- Small buoyancy piece with which an underwater robot is levelled in a test tank.
- About 0.8 litre is wanted at one place, in steps of no more than 0.3 litre, so that pieces can be added or left off.
- The place is outside a flat ring of 490 mm outer radius and 12 mm thickness. An arc of about 30 degrees is free there, between an electronics box and the next foam.
- The robot stands on feet that reach 81.2 mm below the ring's top face.
- Other foam round the ring ends at radius 592 mm.
- It must come off without tools other than a cutter, and withstand sea water at 30 m. 6 a year.

Three equal blocks of 0.27 litre make up the 0.8 litre, and leaving one off is one step of trim.

Each is a sector from radius 490 to 592 mm, so its inner face lies against the ring's edge and its outer face is flush with the rest of the foam. At 40 mm thick, two layers fit between the ring's top face and the floor, with 1.2 mm left under them for the band of the cable tie, and the third stands above. The volume then fixes the angle at 7 degrees, well within the free arc.

There are no holes. The layers are glued into a stack, and one cable tie round stack and ring holds it, so it comes off with a cut. Closed cells keep the water out, but at 30 m it presses with 0.3 MPa, which squeezes a soft foam and takes much of its lift. So the sheet must be a rigid closed-cell foam that its maker rates for at least 30 m. The block is a plain outline, routed from 40 mm sheet.

The model, in build123d:

```python
"""Trim foam block."""

import math
from build123d import *

LOWER_OUT = 490
FOAM_IN, FOAM_OUT, FOAM_T = LOWER_OUT, 592, 40
STUB_SPAN = 7


def polar(r, angle):
    return r * math.cos(math.radians(angle)), r * math.sin(math.radians(angle))


def sector(r0, r1, a0, a1):
    with BuildSketch() as part:
        with BuildLine():
            ThreePointArc(polar(r1, a0), polar(r1, (a0 + a1) / 2), polar(r1, a1))
            Line(polar(r1, a1), polar(r0, a1))
            ThreePointArc(polar(r0, a1), polar(r0, (a0 + a1) / 2), polar(r0, a0))
            Line(polar(r0, a0), polar(r1, a0))
        make_face()
    return part.sketch


def lower_foam_outline(span):
    return sector(FOAM_IN, FOAM_OUT, -span / 2, span / 2)


with BuildPart() as block:
    extrude(lower_foam_outline(STUB_SPAN), FOAM_T, dir=(0, 0, 1))

result = block.part
```
